The hollow base of a robot arm is open at its foot, where wires at 200 V run. A closing part is needed before the foot is bolted against a flat steel plate, 180 mm square about the first joint's axis.

- Datum: the first joint's axis, and the plane of the foot.
- The foot has a recess 4.5 mm deep. Its outline joins four arcs by tangents: radius 37.5 about (22, ±22) and 12.5 about (−122, ±39).
- M4 threads in the recess floor at (43, ±43) and (−125, ±42).
- Nothing may stand out past the foot's plane, fasteners included.
- It carries no load but must not rattle.
- The base is earthed. A metal part here must be earthed with it, since a loose wire could touch it.
- It is removed only for service.
- Quantity: 1,500 a year, in a dry room.

Depth is what matters here. An M4 button head is 2.2 mm high, so of the 4.5 mm recess at most 2.3 is left for the plate. I take 1.5 mm steel, which keeps the heads 0.8 mm inside the foot's plane.

The outline follows the recess with a 0.5 mm gap all round, so the plate drops in over paint and the tolerances of the milled recess and the cut sheet. It measures 193 × 118 mm. Four 4.5 mm holes match the threads, and one screw near each corner keeps so small a sheet from rattling.

It is laser-cut from DC01, since it is flat and needs no tool. Zinc plating is enough in a dry room, though the rear 44 mm of the part reach past the steel plate and can be seen. It also conducts, so the four screws earth the part through the base's threads, which must be free of paint.

The model, in CadQuery:

```python
"""Bottom plate, about the first joint's axis. Its outer face is z = 0, which lies 3 mm inside the foot's plane; +z points into the base."""

import math
import cadquery as cq

CLEAR = {2.5: 2.9, 3: 3.4, 4: 4.5, 5: 5.5, 6: 6.6, 8: 9}
BASE = dict(room=[(22, -22, 35), (22, 22, 35), (-122, 39, 10), (-122, -39, 10)],
            plate=1.5, plate_screws=[(43, -43), (43, 43), (-125, 42), (-125, -42)])


def outline(corners, inset=0.0):
    """The sketch of an outline, set in by inset."""
    corners = [(u, v, r - inset) for u, v, r in corners]
    normals = [math.atan2(bv - av, bu - au) - math.acos((ra - rb) / math.hypot(bu - au, bv - av))
               for (au, av, ra), (bu, bv, rb) in zip(corners, corners[1:] + corners[:1])]
    sketch = cq.Workplane("XY")
    for k, (u, v, r) in enumerate(corners):
        first, last = normals[k - 1], normals[k]
        sweep = (last - first) % math.tau
        start, middle, end = [(u + r * math.cos(t), v + r * math.sin(t)) for t in (first, first + sweep / 2, last)]
        sketch = sketch.lineTo(*start) if k else sketch.moveTo(*start)
        sketch = sketch.threePointArc(middle, end)
    return sketch.close()


plate = (
    outline(BASE["room"], -2)
    .pushPoints(BASE["plate_screws"])
    .circle(CLEAR[4] / 2)
    .extrude(BASE["plate"])
)

result = plate
```
